In a robot's turret, the 210 mm outer ring of a double-row taper roller bearing is pressed down into a vertical well until its top lies 0.3 mm below the well's floor, and this part must keep it from working upward. The floor, our datum, is a machined recess 272 mm across in solid iron, with 55 mm free above it; the bearing's turning parts reach 193 mm across at that level, and a 165 mm nut stands above them on the same axis. The gear on the bearing has straight teeth and gives no steady thrust, its weight rests on a lip below, the well is greased and closed, and 30 pieces are needed a year.

With no steady thrust to carry, a flat ring is enough. It is turned from C45 tube, which leaves little to cut from the middle.

The outside is 271.7 mm, so the recess centres it. The 200 mm bore covers 5 mm of the outer ring all round and clears the turning parts by 3.5 mm. It also passes over the nut, so the ring can go in after gear and bearing.

It rests on the floor, not on the bearing. The 0.3 mm gap means that its screws never squeeze the outer ring; they only limit how far it can creep. Eight M8 screws sit on a 238 mm circle, which leaves 10 mm of iron between their threads and the bearing's seat. The ring is 10 mm thick.

CAD program (FreeCAD, mm):

```python
"""Bearing retainer."""

import math

import FreeCAD as App
import Part
from FreeCAD import Vector


def polar(r, angle, centre=(0, 0)):
    return centre[0] + r * math.cos(math.radians(angle)), centre[1] + r * math.sin(math.radians(angle))


def ring(d, count, start=0, centre=(0, 0)):
    """Points of a bolt circle."""
    return [polar(d / 2, start + 360 * k / count, centre) for k in range(count)]


WIDE_SLIP = 0.3
CLEAR = {3: 3.2, 4: 4.5, 6: 6.6, 8: 9, 10: 11, 12: 13.5, 16: 17.5, 20: 22, 24: 26}  # ISO 273
WELL_LIP = 200
RETAINER_RECESS, RETAINER_SCREWS = 272, ring(238, 8)
length = 10
edge = 0.5  # chamfer of every outside corner


def flange_holes(points, thread):
    """Screw holes through the flange."""
    return [Part.makeCylinder(CLEAR[thread] / 2, length + 2, Vector(x, y, -1)) for x, y in points]


piece = Part.makeCylinder((RETAINER_RECESS - WIDE_SLIP) / 2, length)
piece = piece.cut(Part.makeCylinder(WELL_LIP / 2, length + 2, Vector(0, 0, -1)))
corners = [e for e in piece.Edges if isinstance(e.Curve, Part.Circle)]
piece = piece.makeChamfer(edge, corners)

result = piece.cut(flange_holes(RETAINER_SCREWS, 8))
Part.show(result)
```
